- Drives the output wheel of a steering servo and carries the larger wheel that turns it.
- Datum: the deck that it stands on, z 0 upward; all in mm.
- Runs on a fixed hardened pin, Ø1.5, greased.
- Output wheel: 41 teeth, module 0.4, 20°, no shift, face z 0.4 to 5.5, centre distance 10.14. The ratio is 41:9.
- Carried wheel: Ø13.5, 1.5 thick, from z 5.8 to 7.3. It must stay concentric and must not slip.
- A thrust face lies above at z 7.4. A wall stands 2.66 from the axis, up to z 5.6.
- At stall: 0.27 N·m, with 160 N along the line of action, in both directions.
- Needed: 5,000 a year.

Nine teeth at a centre distance of 10.14 mm need a profile shift of 0.35. The tips come to 4.68 mm, 0.32 mm clear of the wall. The root is 2.88 mm, which leaves 0.68 mm round the bore.

The output mesh is the heaviest load here, so the pinion is 16MnCr5, turned, hobbed and case hardened. After hardening the bore is lapped to 1.515 mm, for a greased running fit on the pin. The mesh force alone bears about 160 / (1.5 × 7.3) = 15 MPa on it.

Full teeth run for 5.8 mm. Over the last 1.5 mm they are turned down to 3.7 mm, still 0.41 mm above the root. These stubs centre the wheel on their tips and drive it by their flanks, so no separate key is needed, and the step at 5.8 mm is the wheel's shoulder.

The stub's end is tapered for pressing. Small chamfers at both ends of the bore let it enter the pin.

CAD program (build123d, mm):

```python
"""Long pinion."""

from math import acos, cos, degrees, pi, radians, sin, tan
from typing import NamedTuple
from build123d import *

class Gear(NamedTuple):
    module: float
    teeth: int
    shift: float = 0

    @property
    def tip(self):
        return self.module * (self.teeth + 2 + 2 * self.shift)

    @property
    def root(self):
        return self.module * (self.teeth - 2.5 + 2 * self.shift)


LONG_PINION = Gear(0.4, 9, 0.35)
PRESSURE_ANGLE, BACKLASH = 20, 0.015  # the backlash comes off each gear's teeth
WHEEL_3_FACE = 1.5
LONG_PINION_L = 7.3
LONG_STUB_D = 3.7
STUB_LEAD = 0.25
PIN_LEAD = 0.1
GEAR_BORE = 1.515  # lapped by hand once the gear is hardened and its wheel pressed on; it runs on its pin in grease


def polar(radius, angle, about=(0, 0)):
    return (about[0] + radius * cos(radians(angle)), about[1] + radius * sin(radians(angle)))


def teeth(gear, tip=None):
    """Involute teeth, one of them on +X, cut off at the diameter tip."""
    pitch_r, root_r, tip_r = gear.module * gear.teeth / 2, gear.root / 2, (tip or gear.tip) / 2
    pressure = radians(PRESSURE_ANGLE)
    base_r = pitch_r * cos(pressure)
    thickness = gear.module * (pi / 2 + 2 * gear.shift * tan(pressure)) - BACKLASH

    def half_angle(r):
        roll = acos(min(base_r / r, 1))
        return degrees(thickness / (2 * pitch_r) + tan(pressure) - pressure - tan(roll) + roll)

    foot_r = max(root_r, base_r)
    with BuildSketch(mode=Mode.PRIVATE) as tooth:
        with BuildLine():
            for side in (-1, 1):
                flank = [polar(r, side * half_angle(r)) for r in (foot_r, (foot_r + tip_r) / 2, tip_r)]
                ThreePointArc(*flank)
                Line((0, 0), flank[0])
            CenterArc((0, 0), tip_r, -half_angle(tip_r), 2 * half_angle(tip_r))
        make_face()
    with BuildSketch(mode=Mode.PRIVATE) as sketch:
        Circle(root_r)
        with PolarLocations(0, gear.teeth):
            add(tooth.sketch)
    return sketch.sketch


def round_edges(part, z, diameter):
    """The circular edges of a diameter at a height."""
    circles = part.edges().filter_by(GeomType.CIRCLE).filter_by_position(Axis.Z, z - 0.01, z + 0.01)
    return circles.filter_by(lambda edge: abs(2 * edge.radius - diameter) < 0.005)


gear = LONG_PINION
length = LONG_PINION_L
stub = LONG_STUB_D
stub_length = WHEEL_3_FACE

with BuildPart() as pinion:
    extrude(teeth(gear), length)
    with BuildSketch(Plane.XZ):
        Polygon((stub / 2, length - stub_length), (gear.tip, length - stub_length), (gear.tip, length + STUB_LEAD),
                (stub / 2 - 2 * STUB_LEAD, length + STUB_LEAD), (stub / 2, length - STUB_LEAD), align=None)
    revolve(axis=Axis.Z, mode=Mode.SUBTRACT)
    Hole(GEAR_BORE / 2)
    chamfer(round_edges(pinion, 0, GEAR_BORE) + round_edges(pinion, length, GEAR_BORE), PIN_LEAD)

result = pinion.part
```
